Between a robot's pedestal and the reducer that swivels everything above it, one piece must carry 2,700 N m of tilt in an emergency stop and 1,225 N m of torque. With the pedestal's top face as datum, the pedestal is 245 mm across, with a 190 mm bore 10 mm deep, twelve M8 threads on a 226 mm circle and a 10 mm dowel on that circle whose hole must also admit a zeroing pin from above; the reducer's fixed output face lies 24 mm up, 150 mm across, with nine M10 threads on 120 mm, a dowel hole for 8 mm and a 98 mm bore, while its turning case comes down to 30 mm outside that face. A 60 mm cable tube passes the centre and is held from below by four M5 screws on a 75 mm circle, grease must get from outside into the reducer's bore, and the yearly need is 500.

The reducer's screws stand on a 120 mm circle, but the pedestal is open to 190 mm, so this ring bridges the two. It is turned from C45, with every fit on one axis.

A 189.85 mm spigot, 8 mm long, centres it in the pedestal. The outer flange is 244 mm across and 16 mm thick. The middle is 26 mm thick, and a 4 mm deep pocket of 150 mm centres the reducer. The pocket's rim ends 28 mm up, 2 mm below the turning case.

In an emergency stop the worst M10 screw sees 4 × 2,700 / (9 × 0.12) = 10 kN, and the worst M8 screw 4 × 2,700 / (12 × 0.226) = 4 kN.

Grease enters a threaded port in the rim. A 7 mm passage runs inward midway between two M10 holes, and a 5 mm riser at 42 mm radius opens into the reducer's bore. Recesses for O-rings surround the tube below and the grease above.

CAD program (OpenSCAD, mm):

```openscad
/* Swivel seat. Heights are from the pedestal's foot; its top face is z = 240. */

$fn = 96;
eps = 0.01;

LEAD = 0.4;  // this ring's chamfer
WIDE_SLIP = 0.15;
// an O-ring between two faces, and its room round a spigot; without a spigot it lies against the outer wall
FACE_CORD = 2;
RECESS_DEPTH = 1.5;
RECESS_WIDTH = 2.7;
M5_PITCH = 0.8;
M8_CLEAR = 9;
M10_CLEAR = 11;
// Rc 1/8 grease port
PORT_D = 9.728;
PORT_PITCH = 0.907;
// they clock the links' joints, and stand one diameter deep on either side
DOWEL = 8;
FOOT_DOWEL = 10;

// the reducer's output carrier
OUT_D = 150;
OUT_Z = 34;
OUT_PCD = 120;
OUT_COUNT = 9;

DRUM_TOP = 240;
DRUM_MOUTH = 190;
SEAT_D = 244;
SEAT_TOP = 256;
SEAT_PCD = 226;
SEAT_FLOOR = 238;
SWIVEL_ZERO = 150;  // the seat's dowel stands here, and the zeroing pin of axis 1 enters the same hole from above
SWIVEL_SEAT_Z = 298;  // the reducer's flange bears on the turret here
CARRIER_Z = SWIVEL_SEAT_Z - OUT_Z;
TUBE_D = 60;
// bores of the O-rings under the reducer and round the tube
CARRIER_RING = 100;
HUB_RING = TUBE_D;

SWIVEL_SEAT = [
    [TUBE_D / 2, SEAT_FLOOR + RECESS_DEPTH],
    [HUB_RING / 2 + RECESS_WIDTH, SEAT_FLOOR + RECESS_DEPTH],
    [HUB_RING / 2 + RECESS_WIDTH, SEAT_FLOOR],
    [85, SEAT_FLOOR],
    [85, DRUM_TOP - 8],
    [DRUM_MOUTH / 2 - WIDE_SLIP / 2, DRUM_TOP - 8],
    [DRUM_MOUTH / 2 - WIDE_SLIP / 2, DRUM_TOP],
    [SEAT_D / 2, DRUM_TOP],
    [SEAT_D / 2, SEAT_TOP],
    [84, SEAT_TOP],
    [84, CARRIER_Z + 4],
    [OUT_D / 2, CARRIER_Z + 4],
    [OUT_D / 2, CARRIER_Z],
    [CARRIER_RING / 2 + FACE_CORD, CARRIER_Z],
    [CARRIER_RING / 2 + FACE_CORD, CARRIER_Z - RECESS_DEPTH],
    [TUBE_D / 2, CARRIER_Z - RECESS_DEPTH]
];

FILL_Z = (DRUM_TOP + SEAT_TOP) / 2;
RISER_R = 42;
PASSAGE_D = 7;
RISER_D = 5;

function unit(v) = v / norm(v);

// A turned profile, listed anticlockwise, with its square outer corners chamfered.
function broken(profile, size = LEAD) =
    let (n = len(profile))
    [for (i = [0 : n - 1])
        let (p = profile[i],
             a = unit(profile[(i + n - 1) % n] - p),
             b = unit(profile[(i + 1) % n] - p))
        each (cross(b, a) > 0 ? [p + a * size, p + b * size] : [p])];

// Places its children on a bolt circle.
module bolt_circle(pcd, count, start = 0) {
    for (k = [0 : count - 1])
        rotate([0, 0, start + k * 360 / count])
            translate([pcd / 2, 0, 0])
                children();
}

// Holes go down from z = 0.
module through(d, depth) {
    translate([0, 0, -depth - eps])
        cylinder(d = d, h = depth + 2 * eps);
}

module blind(d, depth) {
    rotate_extrude()
        polygon([[0, -depth - d / 2 * tan(20)], [d / 2, -depth], [d / 2, eps], [0, eps]]);
}

// A finished bore with its deeper pilot drilling.
module piloted(d, depth, pilot, deep) {
    translate([0, 0, -depth])
        cylinder(d = d, h = depth + eps);
    blind(pilot, deep);
}

module blind_tap(d, pitch, depth) {
    piloted(d, depth, round((d - pitch) * 20) / 20, depth + 2 * pitch);
}

module blind_ream(d, depth) {
    piloted(d, depth, d - 0.2, depth + 1);
}

difference() {
    rotate_extrude($fn = 240)
        polygon(broken(SWIVEL_SEAT));

    // screws into the drum
    translate([0, 0, SEAT_TOP])
        bolt_circle(SEAT_PCD, 12, 15)
            through(M8_CLEAR, SEAT_TOP - DRUM_TOP);

    // screws into the reducer's carrier
    translate([0, 0, CARRIER_Z])
        bolt_circle(OUT_PCD, OUT_COUNT)
            through(M10_CLEAR, CARRIER_Z - SEAT_FLOOR);

    // threads for the tube
    translate([0, 0, SEAT_FLOOR])
        bolt_circle(75, 4, 45)
            rotate([180, 0, 0])
                blind_tap(5, M5_PITCH, 10);

    // grease port, passage and riser
    translate([-SEAT_D / 2, 0, FILL_Z])
        rotate([0, -90, 0]) {
            blind_tap(PORT_D, PORT_PITCH, 11);
            blind(PASSAGE_D, SEAT_D / 2 - RISER_R + 2);
        }
    translate([-RISER_R, 0, CARRIER_Z - RECESS_DEPTH])
        blind(RISER_D, CARRIER_Z - RECESS_DEPTH - FILL_Z);

    // the seat's dowel
    translate([0, 0, SEAT_TOP])
        bolt_circle(SEAT_PCD, 1, SWIVEL_ZERO)
            through(FOOT_DOWEL, SEAT_TOP - DRUM_TOP);

    // the carrier's dowel, between two of its screws
    translate([0, 0, CARRIER_Z])
        bolt_circle(OUT_PCD, 1, -180 / OUT_COUNT)
            blind_ream(DOWEL, DOWEL + 1);
}
```
